A pair of taper roller bearings carries the hub of a track drive. This part sets their preload and must hold it for years of shock and reversal. Distances in mm from the back of the outer bearing cone.

- Shaft thread M55 x 2, from 1.15 to 8.5, behind an undercut 52 in diameter; beyond the thread the shaft is no larger than 52.5, so a nut passes over it.
- Cone's back face: 55 to 77 in diameter.
- A gear carrier that can't turn stops against this part at 22. It slides on a 40-tooth spline, so it can be fitted at any of 40 angles.
- A pin 8 in diameter, at 36 radius, stands 8.5 out of the carrier towards the bearing.
- Room: 99 in diameter.
- Preload is set by feel, at any angle, and must then be locked there.
- Axial load up to 7 kN; runs in gear oil.
- Quantity: 600 a year.

The preload may end at any angle, so the lock must work at any angle. Nine notches have no common factor with the 40 spline positions, so pin and notch can meet at 9 x 40 = 360 angles, one per degree, or 0.006 mm of travel. Ten notches would meet only every 9 degrees.

Each notch is 10 mm wide for the 8 mm pin, which leaves 1 mm each side. The nut can therefore shift by about 3 degrees, or 0.018 mm, which I accept. The notches are 9 mm deep, 0.5 mm more than the pin, with round ends as the cutter leaves them. They open to the outside, so a spanner can use them too.

The body is 78 mm across, to cover the cone's face, and 22 mm long, so that it also locates the carrier. Past the thread the bore opens to 56 mm, leaving 3 mm behind each notch. C45 tube, turned, threaded and milled, is enough for 7 kN.

The part in build123d (millimetres):

```python
"""Bearing nut."""

from build123d import *

CONE_BORE = 55
NUT_AT = 93
THREAD_L = 8.5
CARRIER_2_AT = 115
NUT_D, NUT_L, NOTCHES, NOTCH_W, NOTCH_DEPTH = 78, CARRIER_2_AT - NUT_AT, 9, 10, 9
LOCK_R = 36


def C(size):
    return chamfer, size


NUT = [(CONE_BORE, 0), (NUT_D, 0, C(1)), (NUT_D, NUT_L, C(1)), (CONE_BORE + 1, NUT_L), (CONE_BORE + 1, THREAD_L + 2), (CONE_BORE, THREAD_L + 2)]


def section(corners):
    """Half section of a turned piece."""
    with BuildSketch() as half:
        Polygon(*[(d / 2, z) for d, z, *_ in corners], align=None)
        for d, z, *edge in corners:
            for dress, size in edge:
                dress(half.vertices().sort_by_distance((d / 2, z, 0))[0], size)
    return Plane.XZ * half.sketch


with BuildPart() as nut:
    revolve(section(NUT), Axis.Z)
    with BuildSketch(Plane.XY.offset(NUT_L)):
        with PolarLocations(NUT_D / 2, NOTCHES):
            SlotCenterToCenter(NUT_D - 2 * LOCK_R, NOTCH_W)
    extrude(amount=-NOTCH_DEPTH, mode=Mode.SUBTRACT)

result = nut.part
```
